Halfway up a delivery robot, two tall white ABS panels meet at an upright seam. Their nearest fixings are more than 280 mm away, so a hand leaning there would push the edges in and open a step. This part backs the seam.

- Datum: the seam's middle, level with the underside of a steel deck.
- Panels: inner face at radius 204 there, leaning inward by 5 degrees going up. The seam is 1 mm wide.
- Deck: rim at radius 197, 4 mm thick.
- Load: 100 N from a hand.
- It must stay with the rear panel when the front one is taken off.
- No mark may show outside.
- Two seams a robot, 1,200 pieces a year.

The push has to cross about 7 mm from the panels to the deck's rim. The tab does it with a thin plate against the panels and three ribs that reach in to the rim.

It is moulded in ABS, like the panels, so it can be solvent welded to the rear one with no screw showing. The front panel only rests on its other half. The plate is 26 mm high, 36 mm wide and 2.5 mm thick, and follows the panels' curve and lean, so each panel gets about 17 mm of backing.

The ribs are 12 mm apart and taper with their draft, from 1.8 mm thick at the plate to 1.6 mm at the tip; a solid block would sink and warp. They stop 0.3 mm short of the rim, so the deck does not push the panels out. Under 100 N, three ribs on a 4 mm rim bear on 19 mm², about 5 MPa. They are 22 mm high, so they meet the rim even if the panel hangs a little high or low.

The part in CadQuery (millimetres):

```python
"""Seam tab. Solvent welded inside a side panel; its ribs bear on the middle deck, and it backs the front shell's edge.
Drawn about the robot's upright axis: x points out through the seam's middle, and z = 0 is the deck's underside."""

from math import cos, radians, sin, tan
import cadquery as cq

SHELL_R = 235
KNEE_Z, KNEE_R = 183, 2500
LEAN = 5
SHELL_WALL = 4
THIN_WALL, RIB_T, ROOT_R = 2.5, 2, 0.8  # of the small mouldings
DRAFT = 1
SEAM_TAB = (26, 36, 3)
MIDDLE_Z = 598
MIDDLE_R = 197


def skin(z, inset=0):
    """Radius of the skin at a height on the leaning cone above the knee."""
    lean, radius = radians(LEAN), KNEE_R - inset
    beyond = z - KNEE_Z - radius * sin(lean)
    return SHELL_R - KNEE_R + radius * cos(lean) - beyond * tan(lean)


def hull(inset, low=-20, high=20):
    """All that lies inside the skin, between two heights about the deck's underside."""
    return (
        cq.Workplane("XZ")
        .polyline([
            (0, low),
            (-skin(MIDDLE_Z + low, inset), low),
            (-skin(MIDDLE_Z + high, inset), high),
            (0, high),
        ])
        .close()
        .revolve(360, (0, 0, 0), (0, 1, 0))
    )


def slab(size, depth, angle=DRAFT):
    """A drafted block with round corners, reaching inward from the skin."""
    length, breadth, corner_r = size
    outline = cq.Sketch().rect(length, breadth).vertices().fillet(corner_r)
    return cq.Workplane(outside).placeSketch(outline).extrude(depth, taper=angle)


height, width, _ = SEAM_TAB
outside = cq.Plane(origin=(skin(MIDDLE_Z), 0, 0), xDir=(0, 0, 1), normal=(-1, 0, 0))

tab = slab(SEAM_TAB, 12).cut(hull(SHELL_WALL + THIN_WALL))
rib = slab((height - 4, RIB_T, 0.5), 12)
for y in (-width / 3, 0, width / 3):
    tab = tab.union(rib.translate((0, y, 0)))

# the ribs' roots
inner_face = max(tab.faces("%CONE").vals(), key=lambda face: face.Area())
roots = [edge for wire in inner_face.innerWires() for edge in wire.Edges()]
tab = tab.newObject(roots).fillet(ROOT_R)

tab = tab.intersect(hull(SHELL_WALL))
deck = cq.Workplane("XY").cylinder(height, MIDDLE_R + 0.3).rotate((0, 0, 0), (0, 0, 1), 180)
result = tab.cut(deck)
```
